We want to see from outside how much oil is left in a lander's pressure compensator. It's a cup with a piston sliding in it, sea on the floor's side and oil on the other. Design the indicator, which must also keep the piston from turning. Two a year.

Measure from the outside of the cup's floor. The piston has a flat seat, 15 mm off its axis, that stands at 55 mm in mid-travel and moves 16 mm each way; towards the floor means full. Behind the seat are 15 mm of acetal. The floor has an 8.2 mm hole in line with it.

A diver or deckhand should read empty, quarter, half and three-quarters without tools. Seawater surrounds it for a year at a time. The only force is the piston ring's friction.

A rod fixed to the piston and standing out through the floor needs no other moving part. As it runs 15 mm off the axis, its hole also stops the piston from turning.

I turn it from 8 mm bright bar in 316, which leaves 0.2 mm of play in the hole. It is 71 mm long from its shoulder. With the piston at the empty end, the seat stands at 71 mm, so the rod's tip lies flush with the floor. In mid-travel it stands out 16 mm, when full 32 mm.

Three grooves, 1 mm wide and 0.3 mm deep, lie 8, 16 and 24 mm from the tip. Each comes level with the floor at quarter, half or three-quarters full. Being cut, they can't wash off as paint would.

An M5 stud, 8 mm long, screws into the acetal. A relief under its thread lets the shoulder seat squarely. The tip has a 0.8 mm chamfer to enter the hole.

CAD program (FreeCAD, mm):

```python
"""Gauge rod. From its shoulder on the piston. Its end lies flush with the pod when that is empty; oil is filled to the middle tick, which leaves 65 mL each way."""

import FreeCAD as App
import Part
from FreeCAD import Vector

PISTON_Z = 52
PISTON_STROKE = 16
SPRING_SEAT = 3
GAUGE_ROD_D = 8
GAUGE_STUD = 5
GAUGE_STUD_L = 8
GAUGE_TICK = 1
GAUGE_ROD_L = PISTON_Z + SPRING_SEAT + PISTON_STROKE


def section(*corners):
    """Half section of a turned piece from its corners: (diameter, z), or (diameter, z, chamfer)."""
    points, spots = [], [Vector(c[0] / 2, 0, c[1]) for c in corners]
    for k, (corner, spot) in enumerate(zip(corners, spots)):
        sides = (spots[k - 1], spots[(k + 1) % len(spots)])
        points += [spot + (side - spot).normalize() * corner[2] for side in sides] if len(corner) > 2 else [spot]
    return Part.Face(Part.makePolygon(points + points[:1]))


GAUGE_TICKS = [k * PISTON_STROKE / 2 - GAUGE_ROD_L for k in (1, 2, 3)]

d, root = GAUGE_ROD_D, GAUGE_ROD_D - 0.6
ticks = [corner for z in GAUGE_TICKS for corner in ((d, z - GAUGE_TICK / 2), (root, z - GAUGE_TICK / 2), (root, z + GAUGE_TICK / 2), (d, z + GAUGE_TICK / 2))]
rod = section((0, -GAUGE_ROD_L), (d, -GAUGE_ROD_L, 0.8), *ticks, (d, 0), (GAUGE_STUD - 1.2, 0), (GAUGE_STUD - 1.2, 2), (GAUGE_STUD, 2), (GAUGE_STUD, GAUGE_STUD_L, 0.6), (0, GAUGE_STUD_L)).revolve(Vector(0, 0, 0), Vector(0, 0, 1), 360)

result = rod
Part.show(result)
```
